Closing the lower end of a five-vane air motor, this part carries the shaft's locating bearing, 12 x 28 x 8 mm, and fits a 52 mm housing bore. Taking the face toward the rotor as datum, the 35 mm rotor turns 0.04 mm above it at 12,000 rpm, with a keyway reaching 7.8 mm radius and vane slots starting at 7.5 mm; the cylinder above has an inlet port 5 mm wide at 19.8 mm radius from 142° to 167°, whose 6.2 bar air must also get under the vanes to throw them out at the start, and a 3 mm pin at 22.5 mm radius, 195°. From below, a ring presses on the rim outside 34.3 mm diameter with 400 N, a felt seal rests on a ledge 11.7 mm under the datum, and the shaft adds 40 N upward; 1,000 a year.

Phenolic vanes rub on this face at speed, so it must be hard-wearing and flat: 42CrMo4, turned, milled and ground.

- The disc is 51.94 mm across and 4 mm thick, so the housing's bore centres it.
- A 34 mm boss holds the bearing in a 28.02 mm seat. That leaves 0.02 mm for bonding the outer ring, which then fixes the shaft's height.
- The boss ends 10.85 mm below the datum, so it squeezes a 1 mm felt by 0.15 mm.
- The bearing stops on an outer ledge. Inside it the floor is relieved by 0.3 mm, clear of the turning inner ring.
- A groove 2 mm wide and 1 mm deep leads inlet air under the vanes. Its arc runs from 9 to 11 mm radius, which leaves a 1.2 mm land to the keyway.
- The groove's feed crosses the vanes at a slant, so no vane can drop into it.

The model, in build123d:

```python
"""Lower end plate."""

import math
from build123d import *

LEAD = 0.5
CARTRIDGE_D, CARTRIDGE_PLAY = 52, 0.06
LINE_PIN_R = 22.5
LINE_PIN_ANGLE = 195
LINE_PIN_HOLE = 3.1
KIDNEY_R = 19.8
PLATE_T, PLATE_WEB, PLATE_RELIEF, SHAFT_GAP = 4, 2.5, 0.3, 0.1
KICK_R, KICK_ANGLES, KICK_W, KICK_DEEP = 10, (95, 160), 2, 1  # a land of 1.2 mm stays between it and the keyway
KICK_FEED_ANGLE = 145  # where the groove leaves the inlet port: it crosses the vanes aslant, so none can drop into it
LOWER_BEARING = (12, 28, 8)
LOWER_BOSS_D = 34
BOSS_OVER = 0.35
BEARING_BOND = 0.02


def polar(r, angle):
    return r * math.cos(math.radians(angle)), r * math.sin(math.radians(angle))


def half_section(points):
    """The half section of a round piece, from its (radius, height) corners."""
    with BuildSketch(Plane.XZ) as section:
        with BuildLine():
            Polyline(*points, close=True)
        make_face()
    return section.sketch


LINE_PIN_AT = polar(LINE_PIN_R, LINE_PIN_ANGLE)
CARTRIDGE_R = (CARTRIDGE_D - CARTRIDGE_PLAY) / 2


def arc_slot(radius, angles, width, centre=(0, 0)):
    with BuildSketch() as slot:
        SlotArc(CenterArc(centre, radius, min(angles), max(angles) - min(angles), mode=Mode.PRIVATE), width)
    return slot.sketch


def end_plate_profiles(seat_d, floor, top, boss_d):
    """Outside and bearing seat of an end plate, from the bearing's side down; z = 0 is the working face."""
    outside = [(boss_d / 2 - LEAD, top), (boss_d / 2, top - LEAD), (boss_d / 2, PLATE_T), (CARTRIDGE_R - LEAD, PLATE_T), (CARTRIDGE_R, PLATE_T - LEAD), (CARTRIDGE_R, 0)]
    return outside, [(seat_d / 2 + LEAD, top), (seat_d / 2, top - LEAD), (seat_d / 2, floor)]


LOWER_OUTSIDE, LOWER_SEAT = end_plate_profiles(LOWER_BEARING[1] + BEARING_BOND, PLATE_WEB, PLATE_WEB + LOWER_BEARING[2] + BOSS_OVER, LOWER_BOSS_D)
LOWER_HOLE_R = LOWER_BEARING[0] / 2 + SHAFT_GAP
LEDGE_R = LOWER_BEARING[1] / 2 - 2.5
LOWER_PLATE = LOWER_OUTSIDE, [*LOWER_SEAT, (LEDGE_R, PLATE_WEB), (LEDGE_R, PLATE_WEB - PLATE_RELIEF), (LOWER_HOLE_R, PLATE_WEB - PLATE_RELIEF), (LOWER_HOLE_R, 0)]


def kick_groove():
    """Leads inlet air under the vanes, to throw them out at the start."""
    inner, port = Vector(polar(KICK_R, KICK_ANGLES[1])), Vector(polar(KIDNEY_R, KICK_FEED_ANGLE))
    with BuildSketch() as groove:
        add(arc_slot(KICK_R, KICK_ANGLES, KICK_W))
        SlotCenterPoint((inner + port) / 2, port, KICK_W)
    return groove.sketch


with BuildPart() as plate:
    revolve(half_section([(r, -z) for r, z in LOWER_PLATE[0] + LOWER_PLATE[1][::-1]]), Axis.Z)
    with Locations(LINE_PIN_AT):
        Hole(LINE_PIN_HOLE / 2, PLATE_T)
    extrude(kick_groove(), KICK_DEEP, dir=(0, 0, -1), mode=Mode.SUBTRACT)

result = plate.part
```
